- Shuts the well in which a small gear motor stands upright, so that rain can't reach it. Each leg has two wells: 4,000 seals a year.
- Datum: the motor's axis and the metal deck round the well. A flat hood is screwed down on the deck.
- The motor is 10 mm across. Round it the deck has a recess, 12.7 mm wide and 1.5 mm deep.
- A boss on the motor reaches 7 mm out. It lies in a slot 5.5 mm wide that is open at the top and runs to the block's outer face, 9 mm out. The slot's floor is 5.5 mm below the deck.
- The motor's lead, 2.1 mm thick, leaves through the slot 3.4 mm below the deck. Its far end has a plug.

Two openings need closing, the ring round the motor and the slot beside it, and one silicone moulding can do both.

The ring fits the motor at 10 mm, is 12.1 mm outside and 1.8 mm high. The hood presses it down to the recess's 1.5 mm. Rubber doesn't shrink in volume, so the ring needs somewhere to go. At 1.5 mm high it spreads to about 12.5 mm, still inside the 12.7 mm recess.

A flap hangs from the ring and fills the slot from the motor's boss to the outer face, 1.9 mm thick. It is 6 mm wide in a 5.5 mm slot and reaches 0.3 mm below the slot's floor, so it is squeezed on three sides.

The lead has a 2.1 mm hole. Its plug won't go through, so a 0.3 mm slit opens the hole downward and the lead is pushed in. A bead of silicone then closes the slit.

The part in FreeCAD (millimetres):

```python
"""Motor seal. A ring round the motor's top, and a flap that shuts the slot of the motor's boss, here called its key. The lead is pushed into its hole through a slit, which a bead of silicone then seals.
Z is the motor's axis, with the deck at z = 107; the slot runs toward +Y."""

import math
import FreeCAD as App
import Part
from FreeCAD import Vector

BLOCK_HALF = 20.5
VALVE_BLOCK_Z = (34, 107)
VALVE_Y = 11.5
MOTOR_D = 10
MOTOR_KEY = (5.4, 2, 3.6)
MOTOR_LEAD_Z = 103.6
KEY_FLOOR = 101.5
WELL_SEAL_SEAT, WELL_SEAL_D, WELL_SEAL_SQUEEZE = (12.7, 1.5), 12.1, 0.3
GROMMET_SLIT = 0.3
LEAD_D = {"J2": 1.7, "J3": 2.1, "J4": 1.9, "J5": 2.2, "J6": 2.1}


def prism(points, through, direction):
    """A solid from the open polygon through points, closed by an arc from its last point to its first."""
    arc = Part.Arc(points[-1], through, points[0]).toShape()
    wire = Part.Wire(Part.makePolygon(points).Edges + [arc])
    return Part.Face(wire).extrude(direction)


deck, half, key, face = VALVE_BLOCK_Z[1], MOTOR_KEY[0] / 2 + WELL_SEAL_SQUEEZE, MOTOR_D / 2 + MOTOR_KEY[1] + 0.1, BLOCK_HALF - VALVE_Y

# Ring, with a tongue over the key
bottom = deck - WELL_SEAL_SEAT[1]
height = WELL_SEAL_SEAT[1] + WELL_SEAL_SQUEEZE
radius = WELL_SEAL_D / 2
y = math.sqrt(radius**2 - half**2)
ring = prism(
    [Vector(half, y, bottom), Vector(half, face, bottom), Vector(-half, face, bottom), Vector(-half, y, bottom)],
    Vector(0, -radius, bottom),
    Vector(0, 0, height),
)
ring = ring.cut(Part.makeCylinder(MOTOR_D / 2, height, Vector(0, 0, bottom)))

# Flap, with the lead's hole and its slit drawn into the profile
floor = KEY_FLOOR - WELL_SEAL_SQUEEZE
lead = LEAD_D["J3"] / 2
slit = GROMMET_SLIT / 2
z = MOTOR_LEAD_Z - math.sqrt(lead**2 - slit**2)
flap = prism(
    [
        Vector(slit, key, z),
        Vector(slit, key, floor),
        Vector(half, key, floor),
        Vector(half, key, deck),
        Vector(-half, key, deck),
        Vector(-half, key, floor),
        Vector(-slit, key, floor),
        Vector(-slit, key, z),
    ],
    Vector(0, key, MOTOR_LEAD_Z + lead),
    Vector(0, face - key, 0),
)

result = ring.fuse(flap).removeSplitter()
Part.show(result)
```
